Five hoses and cables leave an underwater crawler through a clamp of stacked polypropylene blocks, which takes their drag. This part lies on the clamp and passes the squeeze of two M6 screws, 90 mm apart, to all the lines. The top block is 102 mm long, 25 wide and 14 thick. Two 23 mm hoses, centred 27 and 1 mm to one side of the middle, sit in grooves in its underside and leave only 2.8 mm of plastic above them; a 12 mm cable lies 30 mm to the other side. The screws are tightened until the blocks touch. Side walls stand 104 mm apart and end about 2.5 mm below the top of the block. Silty fresh water, 60 a year.

The top block is weakest just where it has to press: 2.8 mm of polypropylene over each large hose. Screws pulling at its ends would bow it there, so the middle hose would be held loosely and could creep.

A steel plate bridges those thin places. At 4 mm it is already thicker than the plastic that it backs, and steel is over a hundred times as stiff. S235 is enough.

I make it 102 × 25 mm, to cover the block fully and stay 1 mm inside the line of the walls on each side, though it lies clear above their edges. Two 6.6 mm holes at 90 mm take the screws, and their heads bear on steel instead of sinking into plastic.

It is a flat laser-cut blank, tumbled to take the edges off and painted.

The part in build123d (millimetres):

```python
"""Grip plate. It spreads the squeeze of the two screws over all five lines."""

from build123d import *

CLEAR = {3: 3.4, 5: 5.5, 6: 6.6, 8: 9, 10: 11, 12: 13.5, 16: 17.5}  # clearance holes, ISO 273
GRIP_W = 102
GRIP_T = 25
GRIP_BOLTS = 90
GRIP_PLATE_T = 4


def row(count, pitch):
    return [(k - (count - 1) / 2) * pitch for k in range(count)]


BOTTOM = (Align.CENTER, Align.CENTER, Align.MIN)

with BuildPart() as plate:
    Box(GRIP_W, GRIP_T, GRIP_PLATE_T, align=BOTTOM)
    with Locations(*[(x, 0) for x in row(2, GRIP_BOLTS)]):
        Hole(CLEAR[6] / 2)

result = plate.part
```
